A moulded clip that holds a drone's folded arm is clamped to a 60 mm carbon tube, and this cap is the other half of the clamp. The clip covers 27 mm of the tube's length and half its girth; its flat ears end 0.75 mm short of the plane through the tube's axis, and one M4 screw passes through them 40.5 mm above the axis and one below, in the middle of the 27 mm. The joint must not slip or turn when the arm is snapped in and pulled out, or when the van shakes, from -10 to 50 °C, and we need 4,000 caps a year.

The cap has to pull evenly round the tube without crushing it. It is a half ring with a 60 mm bore and a wall of about 3.2 mm. Like the clip, it stops 0.75 mm short of the middle plane. The 1.5 mm gap stays open, so all of the screws' force goes into grip.

The weak place is where ring turns into ear, because the screw sits 10.5 mm outside the tube and tries to bend it there. A rib along each edge, 2.6 mm wide at the split face and 1.6 mm at the far side of the ring, rises toward the ears and stiffens the ring up to that corner. It stands about 2 mm clear of the ear, so the ear's root bends alone. The ears are 4.5 mm thick and 18 mm wide: 500 N in a screw, 7.25 mm out from the ring, gives 500 x 7.25 / (18 x 4.5² / 6) = 60 MPa there. The usual 2 N·m for an M4 screw would give about 300 MPa and break the ear, so the screws get 0.4 N·m beyond what it takes to run down their lock nuts. That is about 500 N each, and at a friction of 0.2 the two then grip the tube with some 600 N when new. The nylon creeps, fastest in the heat, and may lose half of that or more. Whether the rest holds is still to be tried: a clamped pair lies at 50 °C for a week, then the arm is snapped in and pulled out a hundred times, at -10 °C and at 50 °C. If a line drawn across clip and tube shifts, both halves are also glued to the tube with epoxy.

The screw pulls open the inside corner between the ear's outer face and the ring. Left sharp, with the 0.2 mm or so that a mould gives it, this corner would raise the 60 MPa about 2.5 times, to 150 MPa, and damp PA6-GF30 breaks at some 110 MPa. So it has a radius of 1.5 mm, which keeps the rise to about 1.3 times, or 80 MPa, and ends 2.6 mm short of the screw's head.

I mould it in PA6-GF30, which holds its clamping force better than plain nylon. It is parted at the split face and everything drafts away from there, the screw holes too: they are 4.7 mm at the wide end and need no drilling.

The model, in FreeCAD:

```python
"""Clip cap. The tube's axis is the x axis, z is up, and the cap lies on the -y side; x counts from the arm's hinge, so the clamp's 27 mm run from -134 to -107."""

import math
import FreeCAD as App
import Part
from FreeCAD import Vector

tube_d = 60  # the carbon tube
clip_back, clip_front = -134, -107
clip_split = 0.75
collar_d = 66.5
clip_screw_z = 40.5
clip_ear = 4.5
ear_root = 1.5  # radius of the corner between ear and ring, which the screw pulls open
cap_rim, cap_rim_outline = 2.6, (35.3, 44)  # a rib along each edge of the cap, which rises toward the ears
X, Y = Vector(1, 0, 0), Vector(0, 1, 0)
SIGNS = (1, -1)
CLEARANCE = {3: 3.4, 4: 4.5, 5: 5.5, 6: 6.6}


def oblong(x0, x1, z, y, radius=0):
    """A rectangle from -z to z at the height y, with round corners if it has a radius."""
    points = [Vector(x0, y, -z), Vector(x1, y, -z), Vector(x1, y, z), Vector(x0, y, z)]
    if not radius:
        return Part.makePolygon(points + points[:1])
    arcs = []
    for i, p in enumerate(points):
        back = (points[i - 1] - p).normalize() * radius
        ahead = (points[(i + 1) % 4] - p).normalize() * radius
        arcs.append((p + back, p + (back + ahead) * (1 - math.sqrt(0.5)), p + ahead))
    edges = []
    for i, arc in enumerate(arcs):
        edges.append(Part.Arc(*arc).toShape())
        edges.append(Part.LineSegment(arc[2], arcs[(i + 1) % 4][0]).toShape())
    return Part.Wire(edges)


def prism(x0, x1, z, y, height, draft, radius=0):
    """An oblong that runs from y toward -y; its sides lean in by the draft."""
    lean = height * math.tan(math.radians(draft))
    start = oblong(x0, x1, z, y, radius)
    end = oblong(x0 + lean, x1 - lean, z - lean, y - height, radius - lean if radius else 0)
    return Part.makeLoft([start, end], True, True)


def peg(at, along, d, length, draft):
    """A cone that narrows by the draft."""
    return Part.makeCone(d / 2, d / 2 - length * math.tan(math.radians(draft)), length, at, along)


clip_screw_x = (clip_back + clip_front) / 2
clip_width = clip_front - clip_back
clip_holes = [Vector(clip_screw_x, -8, side * clip_screw_z) for side in SIGNS]

cap = Part.makeCylinder(collar_d / 2, clip_width, Vector(clip_back, 0, 0), X)

rim_y, rim_z = cap_rim_outline
ellipse = Part.Ellipse(Vector(clip_back, 0, rim_z), Vector(clip_back, rim_y, 0), Vector(clip_back, 0, 0))
rim = Part.Face(Part.Wire(ellipse.toShape())).extrude(X * clip_width)
rim = rim.cut(prism(clip_back + cap_rim, clip_front - cap_rim, 60, 0, 40, -0.6))

cap = cap.fuse(rim).removeSplitter()
cap = cap.common(prism(clip_back, clip_front, 60, -clip_split, 40, 1))

clip_ears = prism(clip_screw_x - 9, clip_screw_x + 9, clip_screw_z + 6, -clip_split, clip_ear, 2, 8.9)
cap = cap.fuse(clip_ears).removeSplitter()

# the edges along x where the ears meet the ring
roots = [
    e for e in cap.Edges
    if e.Length > 1 and e.BoundBox.ZLength < 0.1 and abs(e.CenterOfMass.y + clip_split + clip_ear) < 0.1
]
cap = cap.makeFillet(ear_root, roots)

cap = cap.cut(Part.makeCylinder(tube_d / 2, 50, Vector(clip_back - 10, 0, 0), X))
for at in clip_holes:
    cap = cap.cut(peg(at, Y, CLEARANCE[4] + 0.3, 14, 1))

result = cap
Part.show(result)
```
